At each end of its stroke, the piston of a small air cylinder has to land softly on something. Design that stop; both ends use the same one, 12,000 a year.

Measured from the floor of a round recess in the end cap:
- The recess is 28 mm across and 3 mm deep, widened to 29 mm over its first 1.5 mm.
- The flat piston face, 39.2 mm across, must stop at 5 mm.
- A 15.875 mm rod runs through the middle at one end, and air comes and goes round it through a 19.5 mm bore.
- Spanner holes in one piston face start 14 mm from the axis; keep inside them.

Each landing brings up to 0.76 J, after which air holds the piston there with up to 1,131 N. Air must then be able to start the piston back from 0.1 MPa. Range 0 to 70 °C. It has to stay put without tools or glue.

The stop must give, recover and be pushed in by hand, so I mould it in TPU. It is a ring 5 mm high that stands 2 mm out of the recess. A bead at its foot, 28.8 mm across and 1.3 mm high, snaps into the widened part.

The 20 mm hole clears the rod by 2 mm and leaves the air bore open. Four notches, 3 mm wide and 1 mm deep, cross the top. Without them a piston lying on the ring would shut the air in the hole, and at the rod end only about 116 mm² of its face would feel the pressure. With them, air also reaches the face outside the ring.

About 240 mm² of top face remains, so 1,131 N presses with 4.7 MPa. How it lasts under repeated landings must be tested.

The mould parts on top of the bead, with 1° of draft on wall and hole.

The model, in build123d:

```python
"""Bumper. It stands on its bead, which snaps into the cap's undercut."""

from math import radians, tan
from build123d import *

LEAD = 0.5  # chamfer that leads the bead into the recess
RECESS_D = 28
UNDERCUT_D, UNDERCUT_W = 29, 1.5
BUMPER_ID, BUMPER_H, BUMPER_PLAY = 20, 5, 0.2
NOTCH_COUNT, NOTCH_W, NOTCH_DEPTH = 4, 3, 1  # let air reach the whole piston at the end of its stroke
DRAFT = 1


def half_section(*corners):
    """A sketch through (radius, z) corners, to be revolved about Z."""
    with BuildSketch(Plane.XZ) as section:
        Polygon(*corners, align=None)
    return section.sketch


slope, bead_h = tan(radians(DRAFT)), UNDERCUT_W - BUMPER_PLAY
bead, wall, hole = (UNDERCUT_D - BUMPER_PLAY) / 2, (RECESS_D - BUMPER_PLAY) / 2, BUMPER_ID / 2
with BuildPart() as bumper:
    revolve(half_section((hole + BUMPER_H * slope, 0), (bead - LEAD, 0), (bead, LEAD), (bead, bead_h),
                         (wall, bead_h), (wall - (BUMPER_H - bead_h) * slope, BUMPER_H), (hole, BUMPER_H)), Axis.Z)
    with BuildSketch(Plane.XY.offset(BUMPER_H)):
        with PolarLocations((hole + wall) / 2, NOTCH_COUNT):
            Rectangle(2 * (wall - hole), NOTCH_W)
    extrude(amount=-NOTCH_DEPTH, taper=10 * DRAFT, mode=Mode.SUBTRACT)

result = bumper.part
```
